Two cables enter a servo motor under a plastic block on its housing. One soft part should seal both cables, the block's joint and the edge of the wire port. Heights are from the housing's flat top, y from the block's front edge.

- Cables: 5.5 mm, at x = ±3.4, axes 3.4 mm high, entering from the front.
- Block: 26 × 17 mm, rear corners R5, held 1.15 mm above the housing by feet 5.5 mm across at (±10, 9.5).
- Chamber in the block: 20.6 mm wide, y = 1.2 to 4.2, roof 6.8 mm high.
- Port in the housing: 10 × 8 mm, corners R2, centred at y = 11, narrowing by 3° a side. Its cast edge must not chafe the wires.
- Behind the chamber, a rib presses each cable down on this part.
- IP65, 120 °C.
- 4,000 a year.

Joining three seals in one moulding removes the corners where separate pieces would leak. FKM keeps its spring at 120 °C, which a common nitrile would not for long.

A 1.5 mm mat fills the 1.15 mm gap under the block, squeezed by 23%. It is cut away round the feet, which set that squeeze.

A bar rises from the mat into the chamber. Its two holes are 5.2 mm, so they grip the 5.5 mm cables. The bar itself has the chamber's width, but is only 1.8 mm thick and stands midway in the 3 mm depth. A bead 1.2 mm thick runs over its ends and top, 0.7 mm proud at the ends, and does the sealing: a narrow bead needs less force than the whole bar.

A bar of the chamber's full depth would leave the bead no room to spread. From the housing to the chamber's roof there are 267 mm³ round the cables, and such a bar would make it about 310 mm³ of rubber, which changes its shape but hardly its volume, so the block couldn't close onto its feet. With the bar at 1.8 mm, the rubber fills about 85% of the room.

The holes run on as grooves in the mat and stop at the back of the chamber. Beyond it the mat lies flat as a bed for the clamped cables. A collar 4.6 mm long, with 0.88 mm walls, lines the port with the same 3° taper and shields the wires.

CAD program (build123d, mm):

```python
"""Lead seal. A mat under the cable block, with a bar that seals round both leads and a collar in the port; the bar's bead seals against the block.

Drawn unsqueezed: z = 0 is the mat's underside, 0.175 below the housing's top, as half of the mat's squeeze is drawn at each face."""

from build123d import *

PORT_W, PORT_L, PORT_R, PORT_Z, PORT_DRAFT = 10, 8, 2, 11, 3  # wire port under the cable block
BLOCK_W = 26
BLOCK_L = 17
BLOCK_TOP = 8
BLOCK_R = 5
BLOCK_SCREW_X = 10
BLOCK_SCREW_Y = 9.5
BLOCK_WALL = 1.2
BLOCK_FOOT_D = 5.5
MAT_T, MAT_GAP, BAR_W, BAR_T = 1.5, 1.15, 20.6, 1.8  # lead seal
CHAMBER_T = 3  # depth of the block's chamber; the bar stands midway in it, with room for the squeezed rubber
BLOCK_H = BLOCK_TOP - MAT_GAP
BEAD_T, BEAD_H, BAR_RELIEF = 1.2, 0.7, 0.2  # bead round its bar
GROMMET_T, GROMMET_L = 0.8, 4.6  # its collar lines the port
RIB_AT = BLOCK_WALL + CHAMBER_T
LEAD_X = 3.4
LEAD_OVER_PAD = 3.4
LEAD_GRIP_D = 5.2
LEAD_H = LEAD_OVER_PAD - MAT_GAP
GRIP_Z = (MAT_T + MAT_GAP) / 2 + LEAD_H
BLOCK_SCREWS = [(BLOCK_SCREW_X, BLOCK_SCREW_Y), (-BLOCK_SCREW_X, BLOCK_SCREW_Y)]


def block_plan():
    with BuildSketch() as plan:
        Rectangle(BLOCK_W, BLOCK_L, align=(Align.CENTER, Align.MIN))
        fillet(plan.vertices().group_by(Axis.Y)[-1], BLOCK_R)
    return plan.sketch


def seal_throat():
    """The wires' way through the lead seal's mat and collar."""
    with BuildPart(mode=Mode.PRIVATE) as throat:
        with BuildSketch(Plane.XY.offset(MAT_T)):
            with Locations((0, PORT_Z)):
                RectangleRounded(PORT_W - 2 * GROMMET_T, PORT_L - 2 * GROMMET_T, PORT_R - GROMMET_T)
        extrude(amount=-MAT_T - GROMMET_L, taper=PORT_DRAFT)
    return throat.part


height = BLOCK_H - BLOCK_WALL - (MAT_T - MAT_GAP) / 2
with BuildPart() as seal:
    with BuildSketch():
        add(block_plan())
        for x, y in BLOCK_SCREWS:
            SlotCenterPoint((1.5 * x, y), (x, y), BLOCK_FOOT_D + 0.4, mode=Mode.SUBTRACT)
    extrude(amount=MAT_T)
    with BuildSketch():
        with Locations((0, PORT_Z)):
            RectangleRounded(PORT_W, PORT_L, PORT_R)
    extrude(amount=-GROMMET_L, taper=PORT_DRAFT)
    add(seal_throat(), mode=Mode.SUBTRACT)
    for width, thickness, radius, rise in ((BAR_W, BAR_T, 0.6, -BAR_RELIEF), (BAR_W + 2 * BEAD_H, BEAD_T, 0.4, BEAD_H)):
        with BuildSketch(Plane.XY.offset(MAT_T)):
            with Locations((0, BLOCK_WALL + CHAMBER_T / 2)):
                RectangleRounded(width, thickness, radius)
        extrude(amount=height + rise, taper=1)
    with BuildSketch(Plane.XZ.offset(-RIB_AT)):
        with Locations((LEAD_X, GRIP_Z), (-LEAD_X, GRIP_Z)):
            Circle(LEAD_GRIP_D / 2)
    extrude(amount=BLOCK_L, mode=Mode.SUBTRACT)

result = seal.part
```
